Four of these turn a pallet shuttle's lift shafts into a 45 mm vertical stroke, in half a turn; 1,200 a year.

Zero is a plane across the shaft's axis, 2 mm clear of the bearing housing; nothing of yours may pass behind it. The shaft, 35 mm in diameter, ends 24.5 mm in front of that plane. It has a reamed 10 mm cross hole 12 mm in front of the plane, in the direction of the throw. You carry a track roller with a 20 mm bore, 25 mm wide, whose middle runs 49 mm in front of the plane. Its inner ring must be clamped endways. The worst roller load is 5.7 kN, always vertical. The floor is 60 mm below the shaft's axis. The roller has to come off with the crank in place.

A 45 mm stroke in half a turn means a 22.5 mm throw. At that throw a 20 mm pin overlaps the end of the 35 mm shaft, so the bore is blind: 25 deep in a 35 mm thick body, with 10 mm of metal left under the pin. Crank and pin are one piece of 42CrMo4. The outline is milled from bar, and the pin is turned off centre and ground; 1,200 a year wouldn't repay a forging die.

The roller's load acts 12.5 mm from the pin's root: 5,700 × 12.5 / 785 mm³ = 91 MPa. A 27 mm collar, 1.5 high, backs the roller's ring. The pin ends 0.3 mm short of the ring's face, so a washer and an M8 bolt clamp the ring and not the pin.

A 10 mm cross pin carries the torque, 5.7 kN × 22.5 mm = 128 N m, at 47 MPa in shear. The hub has 9.5 mm of wall, and the nose reaches 38.5 mm, clear of the floor.

The part in CadQuery (millimetres):

```python
"""Crank."""

import math
import cadquery as cq

END_THREAD = 18
STROKE = 45
THROW = STROKE / 2
LIFT_BEARING = (35, 72, 23)
CRANK_Y, CRANK_T, CRANK_BORE_L, CRANK_HUB_R, CRANK_NOSE_R = 351, 35, 25, 27, 16
CROSS_PIN = (10, 50)
CROSS_PIN_Y = 363
TRACK_ROLLER, PIN_COLLAR_D, PIN_COLLAR_L = (20, 47, 25), 27, 1.5  # NUTR 20
PITCH = {3: 0.5, 4: 0.7, 5: 0.8, 6: 1, 8: 1.25, 10: 1.5, 12: 1}
TAP_DRILL = {3: 2.5, 4: 3.3, 5: 4.2, 6: 5, 8: 6.8, 10: 8.5}
LEAD_IN = 0.5
TIGHT = 0.02


def blind_hole(d, depth, drill, deep):
    """A tapped or reamed hole under z = 0, with what is left of the drilled one, and the drill's point."""
    return (
        cq.Workplane("XZ")
        .polyline([(0, 0), (d / 2, 0), (d / 2, -depth), (drill / 2, -depth), (drill / 2, -deep), (0, -deep - 0.3 * drill)])
        .close()
        .revolve(360, (0, 0), (0, 1))
    )


def blind_thread(d, depth):
    return blind_hole(d, depth, TAP_DRILL[d], depth + 3 * PITCH[d])


PIN_TOP = CRANK_T + PIN_COLLAR_L + TRACK_ROLLER[2] - 0.3
CRANK_BORE = LIFT_BEARING[0]


def crank_outline():
    lean = math.asin((CRANK_HUB_R - CRANK_NOSE_R) / THROW)
    way = cq.Vector(math.sin(lean), math.cos(lean))
    hub, nose = way * CRANK_HUB_R, cq.Vector(THROW, 0) + way * CRANK_NOSE_R
    return (
        cq.Workplane("XY")
        .moveTo(hub.x, -hub.y)
        .threePointArc((-CRANK_HUB_R, 0), (hub.x, hub.y))
        .lineTo(nose.x, nose.y)
        .threePointArc((THROW + CRANK_NOSE_R, 0), (nose.x, -nose.y))
        .close()
    )


pin_foot = cq.Workplane("XY", origin=(THROW, 0, CRANK_T))
collar = pin_foot.circle(PIN_COLLAR_D / 2).extrude(PIN_COLLAR_L)
pin = pin_foot.circle(TRACK_ROLLER[0] / 2).extrude(PIN_TOP - CRANK_T)
bore = cq.Workplane("XY").circle(CRANK_BORE / 2).extrude(CRANK_BORE_L)
cross_hole = (
    cq.Workplane("YZ", origin=(0, 0, CROSS_PIN_Y - CRANK_Y))
    .circle((CROSS_PIN[0] - TIGHT) / 2)
    .extrude(2 * CRANK_HUB_R, both=True)
)

crank = crank_outline().extrude(CRANK_T).union(collar).union(pin).cut(bore)
# lead-ins on the pin's end and the bore's mouth
crank = crank.faces(">Z").edges().chamfer(LEAD_IN)
crank = crank.faces("<Z").edges(cq.selectors.RadiusNthSelector(1)).chamfer(LEAD_IN)
crank = crank.cut(blind_thread(8, END_THREAD).translate((THROW, 0, PIN_TOP)))
crank = crank.cut(cross_hole)

result = crank
```
